Outside the arena, a fighting robot's blade must be locked mechanically. This piece does it, and a person pulls it out by hand just before the bout. Heights are from the chassis underside.

- Socket: 5.4 x 3.4 mm, from z 3 up to the lid's top at z 16, 18.8 mm from the blade's axis; the 5.4 runs along the direction of turning.
- Blade: from z 24 to 28, with a Ø9.5 hole centred 17.5 mm from the axis.
- Load: the motor can give 0.097 N m if started by mistake, or 5.2 N at the lock.
- It must stay in when the robot is carried upside down.
- It should be easy to see, with a place for a warning ribbon.
- One a year.

A flat pin, 5 x 3 mm, goes down through the blade's hole into the socket. It is printed flat and solid in ABS, so that it bends along its layers.

The pin has to hold itself in. A slit 1.4 mm wide and 12 long splits its lower end into two legs, each 1.8 mm wide, with a 0.4 mm bump near the tip. The socket presses each leg in by 0.2 mm, a strain of about 0.5%, which ABS takes again and again.

The slit ends at z 15, below the lid's top, so the pin is whole at the lid, where the moment is greatest. There 5.2 N x 10 mm over 12.5 mm³ is only 4 MPa.

The weak spot is the leg just below. The socket holds the lower end by one bump, 11 mm under the lid's top, with 5.2 N x 10 / 11 = 4.7 N. At the slit's end, 10 mm above the bump, that is 47 N mm over the leg's 1.62 mm³, or 29 MPa. ABS yields at about 40 MPa, so the leg holds, but with little to spare for a poor print or a jerk. The slit should be narrowed to 0.8 mm before the pin is printed: legs of 2.1 mm bring the stress down to 21 MPa, and the strain from the socket rises only to 0.6%.

The grip, 12 x 12 mm, begins 1 mm above the blade and is wider than its hole. A 4 mm eye takes the ribbon.

The model, in CadQuery:

```python
"""Blade lock, lying flat as printed. Its tip is at the origin, which is z 3 in the robot, and x points up there. The slit leaves two springy legs, whose bumps hold it in the socket."""

import cadquery as cq

PAD_Z = 5  # the weapon motor's mounting face, above the chassis underside
SEAT_Z = 19
BLADE_T = 4
BLADE_Z = PAD_Z + SEAT_Z
LOCK_FLOOR = 3
LOCK_W, LOCK_T, LOCK_SLIT_W, LOCK_SLIT_L = 5, 3, 1.4, 12
LOCK_BUMP, LOCK_BUMP_L = 0.4, 4  # on each leg; the socket presses it in by 0.2
LOCK_GRIP_W, LOCK_GRIP_L, LOCK_EYE_D = 12, 12, 4  # the eye takes a warning ribbon
LOCK_L = BLADE_Z + BLADE_T + 1 - LOCK_FLOOR

slit = cq.Workplane("XY").slot2D(2 * LOCK_SLIT_L, LOCK_SLIT_W).extrude(LOCK_T)

grip = (
    cq.Workplane("XY", origin=(LOCK_L + LOCK_GRIP_L / 2, 0, 0))
    .rect(LOCK_GRIP_L, LOCK_GRIP_W)
    .extrude(LOCK_T)
    .edges("|Z")
    .fillet(2)
    .faces(">Z")
    .workplane()
    .hole(LOCK_EYE_D)
)

lock = (
    cq.Workplane("XY")
    .polyline([
        (0, -LOCK_W / 2), (LOCK_BUMP_L / 2, -LOCK_W / 2 - LOCK_BUMP), (LOCK_BUMP_L, -LOCK_W / 2),
        (LOCK_L, -LOCK_W / 2), (LOCK_L, LOCK_W / 2),
        (LOCK_BUMP_L, LOCK_W / 2), (LOCK_BUMP_L / 2, LOCK_W / 2 + LOCK_BUMP), (0, LOCK_W / 2),
    ])
    .close()
    .extrude(LOCK_T)
    .cut(slit)
    .union(grip)
)

result = lock
```
